A robotic mower goes home when it rains. It notices by the current between two metal points in a small dish on its top; design one such point.

Heights count from the dish's floor.

- Plastic body: a 2.45 mm hole from the floor down to -5.5 mm; the dish is 6 mm wide and its rim lies at +1 mm.
- The second point stands 18 mm away, and a drop must bridge dish and metal.
- A thin wire is joined to the lower end, inside the housing, where there is room down to -10 mm.
- No water may creep down the hole.
- Loads are trifling, but a hand or a brush may wipe over it.
- Always outdoors, with a small voltage across wet metal.
- Wanted: 40,000 a year.

Wet metal under voltage corrodes, and plating would wear through under a brush, so the point is solid 304 stainless. At 40,000 a year a headed pin is the cheapest form: wire stock with one upset end.

The shank is 2.5 mm thick. In the 2.45 mm hole that is a press fit of 0.05 mm, which holds the pin. Alone it does not keep water out for good: it stretches the plastic by 2%, the plastic creeps, and the grip slackens. So a thin ring of neutral silicone sealant goes round the shank, close under the head, before the pin is pressed in; what squeezes out is wiped off the metal. Its lower end narrows to 2 mm, to start it in the hole.

The head, 4.6 mm across, lies flat on the dish's floor and covers the hole's edge. It leaves 0.7 mm of dish on either side for water to stand in. At 1.2 mm high, with a chamfered edge, it rises 0.2 mm over the rim, so a drop reaches it and a cloth slides over.

The shank runs to -8.5 mm. That leaves 3 mm below the plastic for the wire.

CAD program (CadQuery, mm):

```python
"""Rain electrode."""

import cadquery as cq

# A half section (r, z) to revolve about z.
ELECTRODE = [(0, -8.5), (1, -8.5), (1.25, -8), (1.25, 0), (2.3, 0), (2.3, 0.7), (1.8, 1.2), (0, 1.2)]

pin = cq.Workplane("XZ").polyline(ELECTRODE).close().revolve(360, (0, 0), (0, 1))

result = pin
```
